A carbon propeller has to be held on a lift motor without its hub being crushed; the piece asked for lies on the hub's outer face. About the motor's axis, the hub is 30 mm across and 10 mm thick, and the motor has two M3 threads 18 mm apart, 5.5 mm deep, with a 4 mm pilot that stands 6 mm into the hub. Screws come in a length of 16 mm. Peak torque is 2 N m and peak thrust 64 N, and the piece spins with the propeller outdoors. Sixteen a year.

Two screw heads alone would press on about 17 mm² of carbon each. A disc under them spreads that load over some 540 mm².

I make it 27 mm across, which stays 1.5 mm inside the hub's edge all round. Its thickness is tied to the screws: 16 − 10 − 2 = 4 mm enters the motor, leaving 1.5 mm before the end of the thread. So 2 mm it is.

The pilot ends 4 mm below the hub's face, so the disc needs no centre hole. It has only two 3.4 mm holes, set opposite each other to keep it balanced. Laser-cut 6061 sheet is light and needs no further shaping. It is tumbled to take off the burrs that would mark the carbon, then anodised.

CAD program (CadQuery, mm):

```python
"""Propeller plate."""

import cadquery as cq

CLEAR = {2.5: 2.9, 3: 3.4, 4: 4.5}  # clearance holes, ISO 273 medium
PROP_BOLT = 9
PROP_PLATE_D = 27
PROP_PLATE_T = 2

plate = (
    cq.Workplane("XY")
    .circle(PROP_PLATE_D / 2)
    .pushPoints([(PROP_BOLT, 0), (-PROP_BOLT, 0)])
    .circle(CLEAR[3] / 2)
    .extrude(PROP_PLATE_T)
)

result = plate
```
